This is the last gear in the train of a hand-cranked coil winder. It turns the spindle that carries the coil.

Measured from the spindle's shoulder:
- Spindle tail: 13.98 mm in diameter, running 52 mm out from the shoulder; it can be machined to suit.
- Driving gear: 70 teeth, module 1, 20°, at 47 mm centres. Its 9 mm face lies from 1 to 10 mm, with 0.4 mm of end float.
- Handwheel: its rim passes at 56 mm.

Duty: 333 N at the teeth, 4 Nm, up to 900 rpm by hand, both directions, open to the workshop and greased by brush. The gear must not creep or slip on the spindle.

At 47 mm centres with 70 teeth, the pinion must have 24. The face is 11 mm wide, 1 mm over the driving gear at each side, so end float never narrows the contact.

333 N over 9 mm presses the flanks to about 680 MPa if one pair of teeth carries it all. Plain C45 would wear, so the steel is 42CrMo4 supplied at 30 HRC, which can still be hobbed without later hardening.

A hub brings the length to 20 mm in all. It is 21 mm across, just under the 21.5 mm tooth root, so the hob runs out freely over it. A 4 mm cross hole in the middle of the hub, 15.5 mm from the shoulder, takes a spring pin. At 4 Nm the pin sees 4,000 / 14 = 286 N at each side, and it holds in both directions.

The part in build123d (millimetres):

```python
"""Spindle pinion."""

from math import acos, cos, degrees, radians, tan
from build123d import *

MODULE, PRESSURE_ANGLE, BACKLASH = 1, 20, 0.08
PINION_TEETH = 24
PINION_W = 11
PINION_HUB_D, PINION_L, PIN_D, PIN_AT = 21, 20, 4, 15.5
CHAMFER = 0.5
TAIL_D = 14


def radial(r, z):
    """A place on a hub, with z pointing outward."""
    return Pos(r, 0, z) * Rot(Y=90)


def turned(outline):
    """A body of revolution from (diameter, z) corners."""
    with BuildPart(mode=Mode.PRIVATE) as p:
        with BuildSketch(Plane.XZ):
            Polygon([(d / 2, z) for d, z in outline], align=None)
        revolve(axis=Axis.Z)
    return p.part


def stepped(start, *steps, edge=CHAMFER):
    """The corners of a shaft with chamfered ends, from its (diameter, end) steps."""
    corners, z = [], start + edge
    for d, end in steps:
        corners += [(d, z), (d, end)]
        z = end
    return [(steps[0][0] - 2 * edge, start), *corners[:-1], (d, z - edge), (d - 2 * edge, z)]


def shaft(outline, bore=0):
    """The outline, solid or round a bore with chamfered mouths."""
    z0, z1, mouth = outline[0][1], outline[-1][1], bore + 2 * CHAMFER
    return turned(outline + ([(mouth, z1), (bore, z1 - CHAMFER), (bore, z0 + CHAMFER), (mouth, z0)] if bore else [(0, z1), (0, z0)]))


def tip_d(teeth):
    return MODULE * (teeth + 2)


def gear(outline, bore, teeth, start, width):
    """A turned blank with involute teeth; one tooth points along x."""
    pitch_r = MODULE * teeth / 2
    base_r, root_r = pitch_r * cos(radians(PRESSURE_ANGLE)), pitch_r - 1.25 * MODULE

    def involute(r):
        angle = acos(min(base_r / r, 1))
        return degrees(tan(angle) - angle)

    def flank(r, side):
        return Vector(r, 0).rotate(Axis.Z, side * (90 / teeth + degrees(BACKLASH / 2 / pitch_r) + involute(r) - involute(pitch_r)))

    with BuildSketch(mode=Mode.PRIVATE) as gap:
        with BuildLine():
            left, right = (ThreePointArc([flank(pitch_r + h * MODULE, side) for h in (-0.95, 0, 1.15)]) for side in (1, -1))
            Line(left @ 1, right @ 1)
            ThreePointArc(left @ 0, (root_r, 0), right @ 0)
        make_face()
    with BuildPart(mode=Mode.PRIVATE) as p:
        add(shaft(outline, bore))
        with BuildSketch(Plane.XY.offset(start)):
            with PolarLocations(0, teeth, 180 / teeth):
                add(gap.sketch)
        extrude(amount=width, mode=Mode.SUBTRACT)
    return p.part


PINION = stepped(0, (tip_d(PINION_TEETH), PINION_W), (PINION_HUB_D, PINION_L))

with BuildPart() as p:
    add(gear(PINION, TAIL_D, PINION_TEETH, 0, PINION_W))
    with Locations(radial(0, PIN_AT) * Rot(X=90)):
        Hole(PIN_D / 2)

result = p.part
```
